Two equal plates form the sides of a robot's forearm. Positions are from the elbow axis: along toward the wrist, then up.
- Elbow: a hub with a 19.95 mm spigot and three M4 threads on a 32 mm circle, at 30°, 150° and 270°.
- Wrist, at (221, 0): a bearing housing with a 27.95 mm spigot, 4 long, a 45 mm flange, and three M3 screws on a 38 mm circle from 0°.
- A belt-tensioning rod is held by an M4 screw at (64, 15), which must shift from 4 mm below to 6 above.
- One plate also carries a home switch (M2 screws at (176.9, −11) and (176.9, −1.5)) and a cable clip (M4 at (139, −15)). The switch's wires pass inward near (151, 0).
- Plate and M4 button heads, 2.2 mm high, share 7 mm between the hub and the upper arm.
- Up to 12 N·m may pass through one plate.
- 600 a year.

Strength is not the issue. Even at the rod's slot, 12 N·m on a plate about 62 mm deep gives only some 8 MPa. Room and seats settle the thickness: 4 mm with a 2.2 mm screw head leaves 0.8 of the 7 mm, and it matches the housing's spigot.

The outline is a straight taper between a 32 mm radius at the elbow and 28 at the wrist, which leaves 5.5 mm round the housing's flange.

6061 sheet is laser-cut. The 20 and 28 mm seats are then bored in one set-up, because they fix the distance and alignment of the two axes. Small threads are tapped in a jig, and the plate is powder-coated with its fits masked.

The rod's hole is an upright slot with 10 mm of travel. An 8 mm slot along the centreline, 103 mm long, lets the switch's wires in. Both plates get every hole, so one part serves either side.

CAD program (CadQuery, mm):

```python
"""Forearm plate."""

import math
import cadquery as cq

CLEAR = {2.5: 2.8, 3: 3.4, 4: 4.5, 5: 5.5}


def sin(degrees):
    return math.sin(math.radians(degrees))


def cos(degrees):
    return math.cos(math.radians(degrees))


def polar(radius, angle, centre=(0, 0)):
    return centre[0] + radius * cos(angle), centre[1] + radius * sin(angle)


def circle_of(count, radius, first=0, centre=(0, 0)):
    return [polar(radius, first + 360 * k / count, centre) for k in range(count)]


LINK = 221  # shoulder to elbow, and elbow to wrist
PLATE = 4  # the cut edges of plates are broken 0.3, or tumbled, before they are coated
SPIGOT_D = 20
HUB_SCREWS = circle_of(3, 16, 60)
FORE_SCREWS = [(-y, x) for x, y in HUB_SCREWS]  # the hubs' set screws face up
HOUSING_SEAT = 28
HOUSING_SCREWS = circle_of(3, 19, 0, (LINK, 0))
CAP_R = 27
SWITCH_HOLES = (-4.75, 4.75)
LEVER_HINGE = (-8.6, 7.6)
LEVER_L = 16
LEVER_LIFT = 12.5
LEVER_RISE = 3.4
LEVER_ROLLER = 4.8
SWITCH_ROLLER = polar(LEVER_RISE, LEVER_LIFT + 90, polar(LEVER_L, LEVER_LIFT, LEVER_HINGE))
SWITCH_GAP = LEVER_ROLLER / 2 + 0.3  # from a cam's round to the roller's axis
LINK_SWITCH = 180
FORE_R = (32, 28)
FORE_ROD_AT = (64, 15)
ROD_TRAVEL = (-4, 6)
FORE_CLIP = (139, -15)
FORE_SLOT = (56, 151)
FORE_SLOT_W = 8


def switch_spots(centre, cam_radius, angle):
    """The two screws of a home switch whose roller lies at that angle from a cam."""
    foot = polar(cam_radius + SWITCH_GAP + SWITCH_ROLLER[1], angle, centre)
    return [polar(x - SWITCH_ROLLER[0], angle - 90, foot) for x in SWITCH_HOLES]


# the angle at which the straight sides meet both end rounds
tangent = math.degrees(math.acos((FORE_R[0] - FORE_R[1]) / LINK))

plate = (
    cq.Workplane("XY")
    .moveTo(*polar(FORE_R[0], tangent))
    .threePointArc((-FORE_R[0], 0), polar(FORE_R[0], -tangent))
    .lineTo(*polar(FORE_R[1], -tangent, (LINK, 0)))
    .threePointArc((LINK + FORE_R[1], 0), polar(FORE_R[1], tangent, (LINK, 0)))
    .close()
    .pushPoints([(0, 0)])
    .circle(SPIGOT_D / 2)
    .pushPoints([(LINK, 0)])
    .circle(HOUSING_SEAT / 2)
    .pushPoints([*FORE_SCREWS, FORE_CLIP])
    .circle(CLEAR[4] / 2)
    # the rollers shift to tension the belts
    .pushPoints([(FORE_ROD_AT[0], FORE_ROD_AT[1] + sum(ROD_TRAVEL) / 2)])
    .slot2D(ROD_TRAVEL[1] - ROD_TRAVEL[0] + CLEAR[4], CLEAR[4], 90)
    .pushPoints([(sum(FORE_SLOT) / 2, 0)])
    .slot2D(FORE_SLOT[1] - FORE_SLOT[0] + FORE_SLOT_W, FORE_SLOT_W)
    # tapped M3 for the housing, M2 for the switch
    .pushPoints(HOUSING_SCREWS)
    .circle(3 / 2)
    .pushPoints(switch_spots((LINK, 0), CAP_R, LINK_SWITCH))
    .circle(2 / 2)
    .extrude(PLATE)
)

result = plate
```
